- Ties two mast columns together at the top of a driverless truck and carries its sensor post. Datum: x = 0 at the fork heel, x ahead; y from the centre line.
- Columns: M8 threads at x = 88 and 136, y = ±330, in caps whose tops are level.
- Post foot: 100 × 162 mm, centred at x = 189, y = 0; M8 screws at x = 155 and 223, y = ±68. Its cables come up through the middle, in a grommet for a 40 mm hole.
- Cover feet: M6 screws at x = 145, y = ±130 and ±280, on the same surface.
- Antenna with an M12 × 1 stud, near the middle.
- Room: a panel at x = 60 behind; lifting lugs at y = ±375.
- Load: a 300 N push at the post's head, 470 mm up.
- Volume: 100 a year.

A push at the head gives 300 × 0.47 = 141 N·m. The post stands ahead of the columns, so the plate is a T: a bar 104 × 736 mm across the columns, and a tongue 200 mm wide under the post. At 10 mm thick, the tongue's root sees 141,000 / 3,333 = 42 MPa. The bar twists by 71 N·m on each side, about 20 MPa of shear.

Strength would allow a thinner plate. The 10 mm also give the M8, M6 and M12 × 1 threads full depth, so nobody has to hold nuts below. The inner corners have 15 mm radii.

The plate is flat and laser cut. The four column screws are countersunk and sit flush. The bar ends at y = ±368, 7 mm short of the lugs. The antenna's thread is at x = 100, y = −25, behind the post's foot.

The model, in CadQuery:

```python
"""Top plate."""

import cadquery as cq

SIDES = (-1, 1)  # signs of y on the two sides of the centre line
CLEAR = {3: 3.4, 4: 4.5, 5: 5.5, 6: 6.6, 8: 9, 10: 11, 16: 17.5}  # clearance holes, ISO 273 medium
SINK = {4: 9, 5: 11.3, 6: 13.5, 8: 18, 10: 22.5, 16: 33.7}  # countersinks for ISO 10642
MAST_X = 112
MAST_W = 104
MAST_BACK, MAST_FRONT = MAST_X - MAST_W / 2, MAST_X + MAST_W / 2
TOP_T, TOP_HALF, TOP_TONGUE, TOP_TONGUE_HALF = 10, 368, 244, 100
TOP_BOLTS = [(MAST_X + dx, side * 330) for dx in (-24, 24) for side in SIDES]
ANTENNA_AT = (100, -25)
CAP_BOLTS = [(145, 130), (145, 280)]
POST_X = 189
POST_WAY = 40
POST_BOLTS = [(POST_X + dx, side * 68) for dx in (-34, 34) for side in SIDES]
SENSOR_D = 12


def both_sides(*corners):
    """Corners with y > 0, followed by their mirror images."""
    return [*corners, *[(x, -y) for x, y in reversed(corners)]]


plate = (
    cq.Workplane("XY")
    .polyline(both_sides((MAST_BACK, TOP_HALF), (MAST_FRONT, TOP_HALF),
                         (MAST_FRONT, TOP_TONGUE_HALF), (TOP_TONGUE, TOP_TONGUE_HALF)))
    .close()
    .extrude(-TOP_T)
)
plate = plate.edges("|Z").edges("not(<Y or >Y)").fillet(15)
plate = plate.edges("|Z").edges("<Y or >Y").fillet(4)

plate = (
    plate.faces(">Z").workplane(origin=(0, 0, 0))
    .pushPoints([(POST_X, 0)]).hole(POST_WAY)
    .pushPoints(POST_BOLTS).hole(8)
    .pushPoints([(x, side * y) for x, y in CAP_BOLTS for side in SIDES]).hole(6)
    .pushPoints([ANTENNA_AT]).hole(SENSOR_D)
    .pushPoints(TOP_BOLTS).cskHole(CLEAR[8], SINK[8], 90)
)

result = plate
```
